The clamping beam of a folding machine is a welded box. A plate is needed to close its underside between the tool rail in front and a thick keel behind. With the beam shut this plate lies level; its underside meets the rail at the datum.

- The rail's back rises from the datum, leaning rearward at 48° to the level.
- The keel's front face begins 93 mm behind and leans forward, 29° from upright.
- Beam arms close both ends, 3540 mm apart.
- Fingers on the rail are pushed up with 88 N per millimetre. The rail's upper joint, to the face plate, lies 244 mm behind that force and 56 mm above the middle of this plate.
- A tilt sensor, 20 mm thick, hangs below on two M5 × 30 screws, 54 mm apart along the beam, centred 90 mm from the right arm and 46.5 mm behind the datum.
- 60 a year.

This plate holds the foot of the tool rail back. The finger load tries to turn the rail about its upper joint, and if the plate alone resists, it is pulled with 88 × 244/56 = 383 N per millimetre. Over its 30 mm thickness this is 13 MPa, and under 40 MPa with the bending that seams on the underside add, so S355 plate has ample strength. The bevelled edges only touch their neighbours and can't take a pull: the seams carry all of it.

Both long edges are bevelled to lie flat against their neighbours, 48° at the rail and 29° off square at the keel. Each bevel stops 12 mm above the underside. From there the edge is cut back, 3° off square at the rail and 16° at the keel, which leaves a groove 45° open for the seam. The nose between the two cuts is blunt, where a sharp edge would burn away in the weld.

The grooves are this deep because the keel's seam can be reached only from below. Bevels that ran on down to a 3 mm land would leave a groove only 3 mm deep, and 383 N per millimetre over 3 mm is 128 MPa, too much for a one-sided seam that is loaded at every fold. With 10 mm of the 12 fully fused, the seam carries 38 MPa.

The outline is a plain strip 3540 mm long, flame-cut and then bevelled. The sensor's two M5 threads are 12 mm deep for the 10 mm of screw that reaches them. They stay blind in this thickness, so this plate stays whole. The box itself is open at two notches in the keel, beside the arms. The threads are tapped after the beam is welded and annealed.

The model, in CadQuery:

```python
"""Beam belly. Level; bevelled to the back of the tool rail and to the keel, each edge cut back below to a groove for the weld."""

from math import radians, tan
import cadquery as cq

OPEN_ANGLE = 29
PITCH = {3: 0.5, 4: 0.7, 5: 0.8, 6: 1, 8: 1.25, 10: 1.5, 12: 1.75, 16: 2, 20: 2.5}
CORE = {3: 2.5, 4: 3.3, 5: 4.2, 6: 5, 8: 6.8, 10: 8.5, 12: 10.2, 16: 14, 20: 17.5}  # tap drills
INNER = 1770
SLOPE = 48
BELLY_T = 30
BELLY_W = 93
GROOVE, GROOVE_ANGLE = 12, 45  # depth and opening of the weld grooves on the underside
TILT_AT = (1680, BELLY_W / 2)
TILT_HOLES = (-27, 27)


def drill(d, places, depth):
    return cq.Workplane("XY").pushPoints(places).circle(d / 2).extrude(depth)


def tap(d, places, depth):
    """A blind thread, drilled three pitches deeper."""
    return drill(d, places, depth).union(drill(CORE[d], places, depth + round(3 * PITCH[d])))


front, rear = 1 / tan(radians(SLOPE)), tan(radians(OPEN_ANGLE))
front_cut, rear_cut = [GROOVE * tan(radians(GROOVE_ANGLE - lean)) for lean in (90 - SLOPE, OPEN_ANGLE)]  # from each groove's root back to the underside
result = (
    cq.Workplane("YZ")
    .polyline([
        (GROOVE * front + front_cut, 0),
        (BELLY_W - GROOVE * rear - rear_cut, 0),
        (BELLY_W - GROOVE * rear, GROOVE),
        (BELLY_W - BELLY_T * rear, BELLY_T),
        (BELLY_T * front, BELLY_T),
        (GROOVE * front, GROOVE),
    ])
    .close()
    .extrude(INNER, both=True)
    .cut(tap(5, [(TILT_AT[0] + x, TILT_AT[1]) for x in TILT_HOLES], 12))
)
```
